When the hand relaxes, the moving handle of a pipe cutter has to swing open by itself, in any position, against its own weight. The spring for this goes round a hub 10.5 mm in diameter on the handle's pivot, in a pocket 6.4 mm wide. From the pivot, the body offers a seat reaching to (-12, -7) and the open handle's floor is met at about (17, -5). Squeezing turns the handle 30° anticlockwise. The opening moment should be at least 100 N·mm when open, yet barely felt by a hand 110 mm out. 60,000 a year; dust and damp.

With a hub already there, a torsion spring is the shortest way from body to handle. Wire of 1.4 mm, a mean diameter of 13.2 mm and three turns give 206,000 × 1.4⁴ / (3,667 × 13.2 × 3) = 5.4 N·mm per degree.

A preload of 26° makes 140 N·mm at the open stop, enough to lift the handle, and 30° more makes about 300 N·mm when shut. That is under 3 N at the hand and about 1,130 MPa in the wire.

The coil is 5.9 mm long, so it fits the pocket. It is wound so that a squeeze tightens it; the bore then closes from 11.8 to about 11.4 mm and still clears the hub. Both legs are straight, since each only presses on a wall, and the wire former makes it in one go. The program draws the spring as fitted, at the open stop; wound to that shape it would give no moment there. It must be wound with the handle's leg 26° further clockwise and a mean diameter of 13.5 mm, which fitting brings to the 13.2 mm drawn.

The part in CadQuery (millimetres):

```python
"""Lever spring, drawn as fitted, with the handle open. Free, its last leg stands 26° further clockwise, at -17.1°, and the coil's mean diameter is 13.5 mm."""

from math import cos, radians, sin
import cadquery as cq


def polar(radius, angle, centre=(0, 0)):
    return centre[0] + radius * cos(radians(angle)), centre[1] + radius * sin(radians(angle))


LEVER_SPRING = (1.4, 6.6, 4, (180, 11.5), (8.9, 16), 26)
COIL_GAP = 0.1


def coil_turn(spring):
    _, _, turns, (first, _), (last, _), _ = spring
    return last - first - 180 + 360 * turns


def coil_length(spring):
    return (spring[0] + COIL_GAP) * coil_turn(spring) / 360


def leg_tips(spring):
    _, r, _, (a0, l0), (a1, l1), _ = spring
    return (
        cq.Vector(*polar(l0, a0, polar(r, a0 + 90)), -coil_length(spring) / 2),
        cq.Vector(*polar(l1, a1, polar(r, a1 - 90)), coil_length(spring) / 2),
    )


spring = LEVER_SPRING

wire, r, _, (a0, _), (a1, _), _ = spring
start, end = leg_tips(spring)
out0, out1 = cq.Vector(*polar(1, a0), 0), cq.Vector(*polar(1, a1), 0)

helix = cq.Wire.makeHelix(wire + COIL_GAP, coil_length(spring), r)
coil = helix.Edges()[0].moved(cq.Location((0, 0, start.z), (0, 0, 1), a0 + 90))
at0, at1 = coil.positionAt(0), coil.positionAt(1)

path = cq.Wire.combine(
    [
        cq.Edge.makeLine(start, at0 + out0 * 2),
        cq.Edge.makeSpline([at0 + out0 * 2, at0], tangents=[-out0, coil.tangentAt(0)]),
        coil,
        cq.Edge.makeSpline([at1, at1 + out1 * 2], tangents=[coil.tangentAt(1), out1]),
        cq.Edge.makeLine(at1 + out1 * 2, end),
    ],
    1e-6,
)[0]

result = (
    cq.Workplane(cq.Plane(origin=start, normal=-out0))
    .circle(wire / 2)
    .sweep(path, transition="transformed")
)
```
